A robot's head runs along the front of a beam, while its cable chain lies behind the beam. An arm over the top must tow the chain's moving end.

Datum: the carriage's rear face, at the height of the beam's top cover; y rearward, in mm.

- The carriage has M4 threads at x = ±7.5, z = 17.5. Above z = 24 a belt passes.
- The chain's end bracket, 36 x 24, hangs below the arm. Its top face lies at z = 3, centred at y = 118, with M3 screws from below at x = 11, y = 110 and 126.
- The beam's cover reaches back to y = 97.5, with screw heads 0.9 high. The arm must not rub on it.
- Chain and leads weigh about 5 N. A hand may lean on the arm with 50 N.
- The head moves at 500 mm/s.
- Make 300 a year.

One L-shaped strip joins the upright carriage to the level chain bracket, so the arm is laser cut from DC01 sheet, folded once and zinc plated. It is 36 mm wide, like the bracket, and 134 mm long, which covers the bracket's far edge. The upright leg ends at z = 24, under the belt.

A leaning hand settles the thickness. The arm runs 3 mm above the cover, or 2.1 mm above the screw heads. With 50 N at 118 mm, 3 mm of steel bends 50 x 118³ / (3 x 210,000 x 81) = 1.6 mm and bears 109 MPa. At 2 mm it would bend 5.4 mm and rub on the beam.

The two 4.2 mm holes take pressed-in M3 nuts, so the bracket is screwed on from below without a loose nut. Two 4.5 mm holes fit the carriage's screws.

The free end passes a leaning hand at 500 mm/s, and square corners with sharp laser-cut edges could cut it. So its two corners are rounded to 4 mm, the most that still covers the bracket, which ends at y = 130. The cut edges of the outline are broken by 0.3 mm with a hand deburring tool before plating. Tumbling would also round the 4.2 mm holes, and these keep their sharp rims, since the pressed-in nuts grip in that metal.

The part in FreeCAD (millimetres):

```python
"""Chain arm. Here z counts from the beam's mid-height, 50 below the brief's datum; y is the same."""

import math
import FreeCAD as App
import Part
from FreeCAD import Vector

REAR = Vector(0, 1, 0)
UP = Vector(0, 0, 1)
SIDES = (-1, 1)
CLEARANCE = {3: 3.4, 4: 4.5, 5: 5.5, 6: 6.6, 8: 9.0}
CLINCH = {3: (4.2, 6.3, 1.5), 4: (5.4, 7.9, 2), 6: (8.7, 11, 4)}  # shank, body, height
ARM_T = 3
BASE_D = 600
COLUMN_D = 100
COLUMN_Y = BASE_D - COLUMN_D / 2
CORE_FACE = -5
CHAIN_Y = 85
CHAIN_HOLES = [(11, -8), (11, 8)]
X_RAIL = dict(w=15, h=15, length=500, pitch=60, screw=4, sink=5.3, top=28, gap=4.3, bw=34, bl=61.4, along=26, across=26, thread=4, deep=5)
EAR_NOTCH_Z = 74
CARRIAGE_Y = COLUMN_Y + CORE_FACE - X_RAIL["top"]
ARM_W = 36
ARM_R = 4  # corners of the free end, which a hand can meet
ARM_Z = 53
ARM_SCREW = (7.5, 67.5)


def spots(points, way):
    """A location at each point, with z along way."""
    return [App.Placement(p, App.Rotation(UP, way)) for p in points]


def bore(shape, places, d, depth):
    """Holes down the z of each place."""
    hole = Part.makeCylinder(d / 2, depth, Vector(0, 0, -depth))
    return shape.cut([hole.transformed(place.toMatrix()) for place in places])


def folded(top, low, end, t, x):
    """The section of a bent sheet: an upright at y = 0 and a leg to the rear."""
    r = t
    mid = r + t  # the bend's centre, from the outer corner

    def at(y, z):
        return Vector(x, y, z)

    def bend(radius):
        k = mid - radius * math.sqrt(0.5)
        return Part.Arc(at(mid - radius, low + mid), at(k, low + k), at(mid, low + mid - radius)).toShape()

    edges = [
        Part.makeLine(at(0, top), at(0, low + mid)),
        bend(r + t),
        Part.makeLine(at(mid, low), at(end, low)),
        Part.makeLine(at(end, low), at(end, low + t)),
        Part.makeLine(at(end, low + t), at(mid, low + t)),
        bend(r),
        Part.makeLine(at(t, low + mid), at(t, top)),
        Part.makeLine(at(t, top), at(0, top)),
    ]
    return Part.Face(Part.Wire(edges))


ARM_SCREWS = spots([Vector(s * ARM_SCREW[0], ARM_T, ARM_SCREW[1]) for s in SIDES], REAR)

reach = COLUMN_Y + CHAIN_Y - CARRIAGE_Y
end = reach + 16
arm = folded(EAR_NOTCH_Z, ARM_Z, end, ARM_T, -ARM_W / 2).extrude(Vector(ARM_W, 0, 0))
corners = [e for e in arm.Edges if abs(e.CenterOfMass.y - end) < 1e-3 and abs(e.Length - ARM_T) < 1e-3]
arm = arm.makeFillet(ARM_R, corners)
# The outline's cut edges are broken by 0.3 before plating, but not the rims of the nuts' holes; they are drawn square
arm = bore(arm, ARM_SCREWS, CLEARANCE[4], ARM_T)
arm = bore(arm, spots([Vector(x, reach + y, ARM_Z + ARM_T) for x, y in CHAIN_HOLES], UP), CLINCH[3][0], ARM_T)

result = arm
Part.show(result)
```
